A drone's speed controller sheds 14 W in steady flight and 31 W in bursts through four 18 x 11 mm thermal pads at (±16, ±25) mm, and this part must spread that heat into the air and carry the board stack on four M3 screws at (±15.25, ±15.25). It lies on a plastic deck with four 13 mm air holes, four 5.8 mm holes in which the heads of the stack's screws sit and locate the plate, and a central boss 6 mm across and 1.5 mm high, clamped under M3 standoffs at (±30, ±42); the deck's flat ends at x = ±32 for y within ±22, and a transmitter begins at y = 55. We need 30,000 a year.

Heat has to travel sideways from four small patches, so the part is aluminium sheet, 5052-H32, 1.52 mm thick. It is flat, with every hole round, which suits a stamping tool: all holes are pierced at one station and stay in line, then the outline is blanked. Anodising follows.

The outline is 70 x 94 mm, which takes in the standoffs with 3.3 mm of metal outside their holes. In the middle it narrows to 62 mm, since a straight side would overhang the end of the deck's flat.

The stack holes are 3.2 mm, a close fit that places the boards. The standoff holes are 3.4 mm, so that they don't fight the stack for position. A 7 mm hole clears the central boss.

The part in CadQuery (millimetres):

```python
"""Heat plate. Lies on the deck under the four middle standoffs, carries the board stack, and gives the speed controller's heat to the rotors' wash"""

import cadquery as cq

M3_CLEAR, M3_WIDE = 3.2, 3.4  # ISO 273, fine and medium
PLATE_T = 1.52
MID_POST = (30, 42)
STACK_PITCH = 30.5  # the 30.5 x 30.5 M3 board pattern
GATE_PAD_D = 6
PLATE_OUTLINE = [(31, 24, 10), (35, 34, 10), (35, 47, 5)]  # a quarter: x, y, corner radius


def all_round(quarter):
    """The corners of a whole outline, from those between +x and +y."""
    half = [(x, y) for x, y, r in quarter] + [(-x, y) for x, y, r in quarter[::-1]]
    return half + [(-x, -y) for x, y in half]


plate = cq.Workplane("XY").polyline(all_round(PLATE_OUTLINE)).close().extrude(PLATE_T)
for x, y, r in PLATE_OUTLINE:
    plate = (
        plate.edges("|Z")
        .filter(lambda e: abs(abs(e.Center().x) - x) < 0.01 and abs(abs(e.Center().y) - y) < 0.01)
        .fillet(r)
    )

plate = (
    plate.faces(">Z")
    .workplane(origin=(0, 0, 0))
    .rarray(2 * MID_POST[0], 2 * MID_POST[1], 2, 2)
    .hole(M3_WIDE)
    .rarray(STACK_PITCH, STACK_PITCH, 2, 2)
    .hole(M3_CLEAR)
    .pushPoints([(0, 0)])
    .hole(GATE_PAD_D + 1)
)

result = plate
```
